The antenna posts stand in round sockets that hang under the roof over each track. The roof sheet alone would flex when a branch catches an antenna. Tie each socket sideways to the hull.

Measured from the vehicle's middle and the floor: the hull's outer face is at 210 mm, the roof's underside at 687 mm, and the inside corner between them has an 8 mm radius. The socket is 54 mm in diameter, its axis at 398 mm, and it reaches down to 627 mm. All three are welded aluminium. An antenna lead passes below, at 580 mm, so stay above 600 mm.

Take 200 N sideways at the antenna's top, 1,205 mm above the floor. Two per vehicle, 40 a year, outdoors.

A branch at the antenna's top makes 200 N × 0.518 m = 104 Nm about the roof. Over the 52 mm that this plate grips on the socket, that is a push of 2 kN toward or away from the hull.

A flat web in that direction takes it in its own plane. The push enters at the web's lower edge, so the whole 104 Nm reaches the hull as bending. There the web is 30 mm deep and has the roof as its upper flange. With a 50 mm wide strip of the 5 mm roof, the section has 82,700 mm⁴, and the web's lower edge lies 32 mm from the neutral axis: 104,000 × 32 / 82,700 = 40 MPa. Beside a weld, 5052-H32 falls back to the soft sheet's yield of about 65 MPa, so 5 mm holds with a factor of 1.6, as long as the weld along the roof is sound. It is laser-cut and welded along the roof, the hull and the socket.

The web is 161 mm long, from the hull's face to the near side of the socket. It is deepest at the socket, down to 635 mm, where the couple enters, and tapers toward the hull. The upper inner corner is cut off by 10 mm, as a square corner would foul the bend's radius.

The part in build123d (millimetres):

```python
"""Post web."""

from functools import cache
from build123d import *

HULL_X = 210
HULL_T = 5
FENDER_Z = 692
STAY_T = 5
POST_AT = (398, 905)
POST_SOCKET = (54, 60)


def outline(points, plane=Plane.XY):
    """A face through (u, v) or (u, v, corner radius)."""
    if sum(a[0] * b[1] - b[0] * a[1] for a, b in zip(points, [*points[1:], points[0]])) < 0:
        points = points[::-1]
    with BuildSketch() as sketch:
        Polygon(*[p[:2] for p in points], align=None)
        for u, v, *radius in points:
            if radius:
                fillet(sketch.vertices().sort_by_distance((u, v, 0))[0], radius[0])
    return plane * sketch.sketch


@cache
def make_post_web():
    """Holds the antenna's socket from the hull's side."""
    top, tip = FENDER_Z - HULL_T, POST_AT[0] - POST_SOCKET[0] / 2
    with BuildPart() as part:
        extrude(outline([(HULL_X, top - 10), (HULL_X + 10, top), (tip, top), (tip, top - 52), (HULL_X, top - 40)]), STAY_T / 2, both=True)
    return part.part


result = make_post_web()
```
